- The rim of a guard over two V-belts between a mower's engine and a cross shaft.
- Datum: the cross shaft's axis; distances rearward and up.
- Cross-shaft pulley: 148.4 mm outside diameter, at 0, 0.
- Engine pulley: 120.4 mm, with a 124 mm clutch disc beside it, at 442 rearward, 71 down. Both slide 26 mm each way, fore and aft.
- Flat side sheets will be welded to both edges, 126 mm apart.
- Rear support: a pad 220 down with an M6 thread 559 rearward, 53 mm from the outer side sheet.
- The front is held through a side sheet.
- It must cover the belts above, in front and behind, and come off with a spanner.
- Vibration, grass, rain. 150 a year.

One folded strip can cover front, top and rear, so there are no seams along the rim. I cut it from 1.5 mm S235 and give it six folds; the side sheets stiffen it once they are welded on.

The top follows the belts: level over the front pulley, then sloping down towards the engine. Two slanted facets, at the front and above the engine pulley, replace rolled curves, because a press brake makes them at once.

The tight spot is the clutch disc with the engine slid fully back; there it still has 6 mm of air. The front pulley has more than 14 mm.

At the rear the strip drops to the pad and turns outward as a 30 mm foot with one 6.6 mm hole. The screw is then outside the guard, where a spanner reaches it.

CAD program (build123d, mm):

```python
"""Belt guard band. Its origin is on the cross shaft's axis; the foot stands on the deck behind the engine pulley."""

from build123d import *

CROSS_SHAFT = (-662, 546)
CLEAR = {3: 3.4, 4: 4.5, 6: 6.6, 8: 9, 10: 11, 12: 13}  # clearance holes
DECK_Z = 320
GUARD_T = 1.5
BELT_GUARD_X = (-268, -142)
BELT_GUARD = [(542, -42), (500, -6), (0, 92), (-72, 92), (-103, 63), (-103, -76)]  # from the cross shaft
GUARD_FOOT, GUARD_SCREWS = 30, [(-215, CROSS_SHAFT[0] + BELT_GUARD[0][0] + 17), (-123, -666)]
PAD_T = 6
BASE = (Align.CENTER, Align.CENTER, Align.MIN)
Z = Vector(0, 0, 1)


def outline(corners):
    """A closed outline; a corner (u, v, r) is rounded."""
    with BuildSketch() as sketch:
        Polygon(*[c[:2] for c in corners], align=None)
        for corner in corners:
            if len(corner) > 2:
                fillet(sketch.vertices().sort_by_distance((*corner[:2], 0))[0], corner[2])
    return sketch.sketch


def folded(corners, t):
    """The section of a folded sheet that lies to the left of the line. A corner's third figure is its inside radius (t if left out)."""
    points = [Vector(*c[:2]) for c in corners]
    lefts = [Z.cross(b - a).normalized() for a, b in zip(points, points[1:])]
    near, far = [corners[0][:2]], [tuple(points[0] + lefts[0] * t)[:2]]
    for corner, point, a, b in zip(corners[1:], points[1:], lefts, lefts[1:]):
        r = corner[2] if len(corner) > 2 else t
        turns_left = a.cross(b).Z > 0
        near.append((*corner[:2], r + t * turns_left))
        far.append((*tuple(point + (a + b) * (t / (1 + a.dot(b))))[:2], r + t * (not turns_left)))
    return outline(near + [corners[-1][:2], tuple(points[-1] + lefts[-1] * t)[:2]] + far[::-1])


def drill(points, way, d, depth):
    """Holes that start at the points and run the given way."""
    with Locations(*[Plane(p, z_dir=way).location for p in points]):
        Cylinder(d / 2, depth, align=BASE, mode=Mode.SUBTRACT)


rear, foot = BELT_GUARD[0][0], DECK_Z + PAD_T - CROSS_SHAFT[1] + GUARD_T
with BuildPart() as band:
    with BuildSketch(Plane.YZ.offset(BELT_GUARD_X[0])):
        add(folded([(rear + GUARD_FOOT, foot), (rear, foot), *BELT_GUARD], GUARD_T))
    extrude(amount=BELT_GUARD_X[1] - BELT_GUARD_X[0])
    drill([(GUARD_SCREWS[0][0], GUARD_SCREWS[0][1] - CROSS_SHAFT[0], foot)], -Z, CLEAR[6], GUARD_T)

result = band.part
```
